Foot of a six-axis arm on a rover.

- Below: a flat deck (datum), with four M8 screws on a 132 mm circle at 45° to the axes, and two 8 mm dowels on the same circle at 0° and 180°. The foot's standard diameter is 149 mm.
- Above: the first joint, whose face lies 24.2 mm over the deck. Its spigot is 97.96 mm across and reaches 11.5 mm down from that face. It has six radial M4 threads, 6 mm below the face, every 60° from 30°.
- In the middle: a 4 mm cable, and a grommet 33 mm across that stands 3 mm above the deck.
- Loads: 150 N m about the upright axis, and about 160 N m of tilt from the arm, its load and pushes at the tool.
- Outdoors. Three a year.

Everything that matters here is round and on one axis, so I turn it from thick 6061 tube and drill it afterwards.

The foot is 10 mm thick. The two dowels take the twist: 150 N m / 0.132 m = 1.1 kN each, about 16 MPa on 9 mm of hole.

The body above is 108 mm across. That leaves 3.5 mm between the chamfer at its root and the M8 heads, and a 5 mm wall round the 98 mm socket, enough to sink M4 countersunk heads flush. The socket is 12 mm deep, so the joint seats on its face and not on the end of its spigot.

Below the socket the bore narrows to 70 mm. The ledge stiffens the ring, and the grommet and cable still pass freely.

The part in CadQuery (millimetres):

```python
"""Arm base."""

import cadquery as cq

CLEAR = {3: 3.4, 4: 4.5, 5: 5.5, 6: 6.6, 8: 9, 10: 11, 12: 13}
SUNK_HEAD = 2.24  # ISO 10642, in diameters
LEAD_IN = 0.5
SHOULDER_UP = 89.2
BASE_D, BASE_PCD, BASE_FOOT_T, BASE_DOWEL = 149, 132, 10, 8  # four M8 and two dowels

# The large arm joint, whose side branch the base carries
BRANCH, BRANCH_UP = 108, 65
SOCKET = (98, 12)  # bore and depth
SCREW = 4


def sink(m, depth):
    """A countersunk clearance hole for an ISO 10642 screw, in from the origin along -x."""
    head = SUNK_HEAD * m
    return (
        cq.Workplane("XZ")
        .polyline([
            (1, 0),
            (1, head / 2 + 1),
            ((CLEAR[m] - head) / 2, CLEAR[m] / 2),
            (-depth, CLEAR[m] / 2),
            (-depth, 0),
        ])
        .close()
        .revolve(360, (0, 0), (1, 0))
    )


BASE_H = SHOULDER_UP - BRANCH_UP


def make_arm_base():
    bore, depth = SOCKET
    floor = BASE_H - depth
    body = (
        cq.Workplane("XZ")
        .polyline([
            (35 + LEAD_IN, 0),
            (BASE_D / 2 - 1, 0),
            (BASE_D / 2, 1),
            (BASE_D / 2, BASE_FOOT_T - 2),
            (BASE_D / 2 - 2, BASE_FOOT_T),
            (BRANCH / 2 + 2, BASE_FOOT_T),
            (BRANCH / 2, BASE_FOOT_T + 2),
            (BRANCH / 2, BASE_H),
            (bore / 2 + LEAD_IN, BASE_H),
            (bore / 2, BASE_H - LEAD_IN),
            (bore / 2, floor),
            (35, floor),
            (35, LEAD_IN),
        ])
        .close()
        .revolve(360, (0, 0), (0, 1))
    )

    # Six radial screws hold a spigot in its socket
    screw = sink(SCREW, (BRANCH - bore) / 2 + 1).translate((BRANCH / 2 - 0.2, 0, BASE_H - depth / 2))
    for k in range(6):
        body = body.cut(screw.rotate((0, 0, 0), (0, 0, 1), 30 + 60 * k))

    foot = cq.Workplane("XY", origin=(0, 0, BASE_FOOT_T))
    return (
        body
        .copyWorkplane(foot).polarArray(BASE_PCD / 2, 45, 360, 4).hole(CLEAR[8], BASE_FOOT_T)
        .copyWorkplane(foot).polarArray(BASE_PCD / 2, 0, 360, 2).hole(BASE_DOWEL, BASE_FOOT_T)
    )


result = make_arm_base()
```
